When a breaker pole opens on a short circuit of up to 10 kA, a stack of nine identical plates has to pull in the arc, split it into ten and cool it. You are designing that plate.

Two insulating side walls, 20 mm apart, hold the stack at 1.7 mm pitch. Take their lower end as datum; the arc arrives from the upper end, and gas leaves past the lower one. Each wall has one slot per plate, 0.9 mm wide and 5.2 mm long, centred 8 mm above the datum. The wall is 0.9 mm thick there, at the bottom of an outside groove 7 mm wide and 0.5 mm deep. The case begins 0.1 mm beyond the wall's outer face. A conductor crosses above the stack, so the plate may reach from the datum to 17.5 mm.

The plates must hold the two walls together as one unit before assembly. Indoor air, -5 to 40 °C; 1.8 million a year.

Steel is the choice because it is magnetic: the arc's own field draws it toward the metal. A V notch in the upper edge, 6.5 mm deep to a flat floor 3.5 mm wide, lets the arc run in between two horns and leaves 10.5 mm of solid plate below to split and cool it.

The plate is blanked flat from 0.8 mm DC01 and zinc plated against rust. That thickness has 0.1 mm of play in the slot and leaves 1.7 - 0.8 = 0.9 mm between plates. The outline has no bends, which suits 1.8 million a year, and the body's corners have 0.8 mm radii, save the two sharp ones at the notch's floor.

The body is 20 mm wide and 17 mm high, so its side edges set the distance between the walls. A 5 mm tab on each side passes through the slot and is staked to a head 6 mm wide and 0.5 mm high. The head overlaps the 5.2 mm slot by 0.4 mm at each end and fills the groove's depth, so nothing stands out toward the case.

The part in build123d (millimetres):

```python
"""Arc plate."""

from build123d import *

ARC_T = 0.8
ARC_W = 20
ARC_H = 17
ARC_CHEEK, ARC_TAB, ARC_TAB_Z, ARC_STAKE = (17, 25, 1.4), 5, 8, (6, 0.5)


def outline(*points, mode=Mode.ADD):
    face = Face(Wire.make_polygon([Vector(p) for p in points]))
    add(face if face.normal_at().Z > 0 else -face, mode=mode)


staked = True

wide, deep = ARC_STAKE
neck = ARC_W / 2 + ARC_CHEEK[2] - deep
end = (deep, wide) if staked else (deep * wide / ARC_TAB, ARC_TAB)
with BuildPart() as plate:
    with BuildSketch() as blank:
        outline((-ARC_W / 2, 0), (ARC_W / 2, 0), (ARC_W / 2, ARC_H), (5, ARC_H), (0, 7), (-5, ARC_H),
                (-ARC_W / 2, ARC_H))
        fillet(blank.vertices(), 0.8)
        with Locations((0, ARC_TAB_Z)):
            Rectangle(2 * neck, ARC_TAB)
            with GridLocations(2 * neck + end[0], 0, 2, 1):  # spread over the cheeks
                Rectangle(*end)
    extrude(amount=ARC_T)

result = plate.part
```
